Please close the back of the motor case in a robot arm's joint. The part carries the rotor's rear bearing, the brake and the driver board. Datum: the case's end face and axis; depths count into the case.

- Case: bore 70.05 mm, outside 73.9. Three holes for countersunk M2 screws come in radially, 3.5 mm deep, at 30°, 150° and 270°.
- Bearing 12 x 21 x 5 mm, between depths 2 and 7, with a 0.5 mm spring washer behind it.
- The motor's windings end at depth 8.
- Brake, 52 mm across, 1 N m: three M2.5 screws on a 36 mm circle at 90°, 210° and 330°. It may start up to 3 mm outside the case.
- Board: three M2.5 screws on the same circle at 60°, 180° and 300°.
- Three motor leads, 5 mm wide side by side, pass at 120°, 33 mm from the axis.

20 a year; clean and dry inside.

The bearing must run true to the case, so pilot and bearing seat are turned in one setting, from 6061.

The 70 mm pilot enters the case by 7 mm and stays 1 mm short of the windings. A rim 1 mm thick meets the case's end and sets the depth. The bearing's seat is 5.5 mm deep: 5 for the bearing and 0.5 for the spring washer, which rests on a floor with a 16 mm hole for the shaft.

With 8 mm of total thickness, the six M2.5 threads for brake and board can go right through. The brake's 1 N m puts only 1 / (3 x 0.018) = 19 N on each of its screws.

Three radial M2 threads take the case's screws, so no flange has to stand out beyond the case. A notch 6 mm wide, open to the rim, passes the leads. It is milled, and lies between two of the radial threads.

The part in build123d (millimetres):

```python
"""Large rear plate. The case's end face is at z = -77.8; depths into the case count along +z, and angles run anticlockwise about it."""

import math
from dataclasses import dataclass
from functools import cache
from build123d import *

PITCH = {2: 0.4, 2.5: 0.45, 3: 0.5, 4: 0.7, 5: 0.8, 6: 1.0}
LEAD_IN = 0.5
BOARD_T = 1.6
HUB_COLLAR = 3
WEB = 7
REAR_T = 8
REAR_RIM = 1
ROTOR_BEARING = (12, 21, 5)  # 6801
BRAKE_L = 12
BRAKE_PCD = 36
BOARD_GAP = 5
RING_T = 2
RING_HUB = 3.5
RING_GAP = 1.3
LEAD_ANGLE = 120


@dataclass(frozen=True)
class Size:
    """One size of arm joint. Its z axis is the joint's."""
    name: str
    od: float  # housing
    bearing: tuple  # crossed rollers: bore, outside, width, rollers' circle
    seal: tuple  # bore, outside
    spline: tuple  # circular spline: outside, width, bolt circle, screws
    cup: tuple  # flexspline: pitch circle, length, boss, its bore, bolt circle, screws
    motor: tuple  # stack, overhang of the windings, stator bore, rotor bore
    room: float  # bore round the cup
    mount: tuple  # screw, bolt circle
    output: tuple  # screw, bolt circle
    brake: tuple  # diameter, N m
    dowels: tuple  # the flexspline's screws over which a dowel stands; uneven, so that the link fits one way only

    case = property(lambda j: j.spline[0] + 4)
    z_flange = property(lambda j: -j.bearing[2])
    z_cup = property(lambda j: j.z_flange - HUB_COLLAR)
    z_spline = property(lambda j: j.z_cup - j.cup[1])
    z_web = property(lambda j: j.z_spline - j.spline[1])
    z_motor = property(lambda j: j.z_web - WEB)
    z_stack = property(lambda j: j.z_motor - 1 - j.motor[1])
    z_rear = property(lambda j: j.z_stack - j.motor[0] - j.motor[1] - 1)
    z_brake = property(lambda j: j.z_rear - REAR_T)
    z_board = property(lambda j: j.z_brake - BRAKE_L - BOARD_GAP)
    z_ring = property(lambda j: j.z_board + RING_GAP + RING_T)
    z_end = property(lambda j: j.z_board - BOARD_T - RING_GAP - RING_T - RING_HUB)


LARGE = Size("Large", 88, (40, 65, 10, 52), (50, 58), (70, 7.5, 62, 12), (50.8, 21.3, 32, 16, 24, 8), (10, 5, 51, 40), 55, (3, 80), (4, 32), (52, 1.0), (0, 3, 5))
DOWN = (Align.CENTER, Align.CENTER, Align.MAX)
PX = (1, 0, 0)
PZ = (0, 0, 1)
NZ = (0, 0, -1)
ADD = Mode.ADD
CUT = Mode.SUBTRACT


def spot(x, y, z, way=PZ):
    """A place on a face; its z axis points out of the material."""
    return Location(Plane((x, y, z), z_dir=way))


def ring(pcd, count, z, start=0, way=PZ):
    return [Rot(0, 0, start + 360 * k / count) * spot(pcd / 2, 0, z, way) for k in range(count)]


def moved(places, by):
    """The same places, further out along their own axes."""
    return [p * Pos(0, 0, by) for p in places]


def drill(places, d, depth):
    with Locations(*places):
        Cylinder(d / 2, depth, align=DOWN, mode=CUT)


def tap(places, m, reach):
    """Blind threads for screws that enter by reach."""
    drill(places, m, math.ceil(reach + 3.5 * PITCH[m]))


def turned(*corners, mode=ADD):
    """Revolves an outline of (diameter, z) or (diameter, z, chamfer) about z."""
    at = [Vector(c[0] / 2, c[1]) for c in corners]
    points = []
    for k, corner in enumerate(corners):
        near = (at[k - 1], at[(k + 1) % len(at)])
        points += [at[k] + (n - at[k]).normalized() * corner[2] for n in near] if len(corner) > 2 else [at[k]]
    with BuildSketch(Plane.XZ) as section:
        Polygon(*[(p.X, p.Y) for p in points], align=None)
    revolve(section.sketch, Axis.Z, mode=mode)


def brake_screws(z):
    return ring(BRAKE_PCD, 3, z, 90, NZ)


def board_screws(z):
    return ring(BRAKE_PCD, 3, z, 60, NZ)


def rear_screws(j):
    """Radial, through the motor case into the rear plate."""
    return [Rot(0, 0, a) * spot(j.case / 2 - 0.15, 0, j.z_rear - (REAR_T - REAR_RIM) / 2, PX) for a in (30, 150, 270)]


NOTCH_W, NOTCH_IN = 6, 2  # for the motor's leads


@cache
def make_rear_plate(j):
    """Carries the rear bearing, the brake and the board; the motor's leads pass its notch."""
    pilot, floor, rim = j.spline[0], j.z_rear - ROTOR_BEARING[2] - 0.5, j.z_brake + REAR_RIM
    with BuildPart() as plate:
        turned((ROTOR_BEARING[1], j.z_rear, 0.3), (pilot, j.z_rear, LEAD_IN), (pilot, rim), (j.case - 0.1, rim), (j.case - 0.1, j.z_brake), (16, j.z_brake), (16, floor), (ROTOR_BEARING[1], floor))
        drill(brake_screws(j.z_brake) + board_screws(j.z_brake), 2.5, REAR_T)
        with BuildSketch(Plane.XY.offset(j.z_rear)):
            with Locations(Rot(0, 0, LEAD_ANGLE) * Pos(pilot / 2, 0)):
                SlotCenterToCenter(2 * NOTCH_IN, NOTCH_W)
        extrude(amount=-REAR_T, mode=CUT)
        tap(moved(rear_screws(j), -1), 2, 5)
    return plate.part


result = make_rear_plate(LARGE)
```
